- Gives a small robot joint its second bearing, opposite the servo. A fork turns on a screw that this part holds. 1,800 a year.
- Datum: outer face of the sheet that carries it.
- Sheet: aluminium, 0.8 mm, with an 8 mm reamed hole.
- Fork: its inner face is 2.5 mm out from the datum and needs 0.6 mm of end play. It is slid on sideways at assembly.
- Screw: M3 with 3 mm of thread, under a plastic shoulder 3.9 mm in diameter and 2.5 mm long. The shoulder must sit true to the hole's centre.
- Behind the sheet, 2.8 mm is free before the servo's case.
- The load is up to 6 N sideways. The part must not turn or fall out when the screw is driven.

The sheet is too thin to hold a thread: 0.8 mm is less than two turns of M3. A turned bush adds the length, with 2.4 mm of thread below its recess.

The collar is 9.5 mm in diameter and 1.9 mm long, which leaves the fork its 0.6 mm of play. A 0.4 mm chamfer leads the fork on. A 4 mm recess, 0.6 mm deep, centres the screw's shoulder, because a thread alone would let it sit off centre.

The shank is turned to 7.9 mm, so that it enters the 8 mm hole. It passes the sheet by 0.3 mm, and a ring punch spreads that end over the edge. It needs no nut and takes little of the 2.8 mm behind. I choose 6061-T4 because it is ductile enough to spread and can still be turned to size. Collar, shank, recess and thread come from one chucking, so they share one axis.

The part in CadQuery (millimetres):

```python
"""Pivot bush, drawn as staked; staked=False gives it as turned. The datum, the sheet's outer face, lies at z = 1.9, and +z runs inward through the sheet."""

import cadquery as cq

T = 0.8  # the sheet that carries the bush
CENTRE_HOLE = 4.0  # diameter of the recess that takes the screw's 3.9 mm shoulder
PILOT_DEPTH = 0.6  # of that recess, which centres the shoulder
FORK_GAP = 2.5  # between a fork and the link inside it
PIVOT_HOLE = 8.0  # reamed
PIVOT_END_PLAY = 0.6  # takes up what two folded widths stray
PIVOT_FLANGE_D, PIVOT_FLANGE_L = 9.5, FORK_GAP - PIVOT_END_PLAY
PIVOT_THREAD = 3.0
STAKE_H, STAKE_LIP, STAKE_GROOVE = 0.3, 0.4, 0.5  # a ring punch spreads the shank's end over the sheet
STAKE_PLAY, STAKE_LEAD = 0.1, 0.15  # of the shank as turned
BUSH_CHAMFER = 0.4  # leads the fork on


def bush(collar_d, collar_l, hole, sheet, staked=True):
    """Its collar faces the fork at z = 0 and its shank is staked into the inner link; tapped through, with a recess for the screw's shoulder."""
    length = collar_l + sheet + STAKE_H
    collar = cq.Workplane("XY").circle(collar_d / 2).extrude(collar_l).faces("<Z").edges().chamfer(BUSH_CHAMFER)
    shank = cq.Workplane("XY").circle((hole if staked else hole - STAKE_PLAY) / 2).extrude(length)
    part = collar.union(shank)
    if staked:
        top = cq.Workplane("XY", origin=(0, 0, length))
        lip = top.circle(hole / 2 + STAKE_LIP).extrude(-STAKE_H)
        groove = (
            top.circle(hole / 2 - STAKE_LIP)
            .circle(hole / 2 - STAKE_LIP - STAKE_GROOVE)
            .extrude(-STAKE_H)
        )
        part = part.union(lip).cut(groove)
    else:
        part = part.faces(">Z").edges().chamfer(STAKE_LEAD)
    return (
        part.faces("<Z")
        .workplane(origin=(0, 0, 0))
        .cboreHole(PIVOT_THREAD, CENTRE_HOLE, PILOT_DEPTH)
    )


PIVOT_BUSH = (PIVOT_FLANGE_D, PIVOT_FLANGE_L, PIVOT_HOLE, T)

result = bush(*PIVOT_BUSH)
```
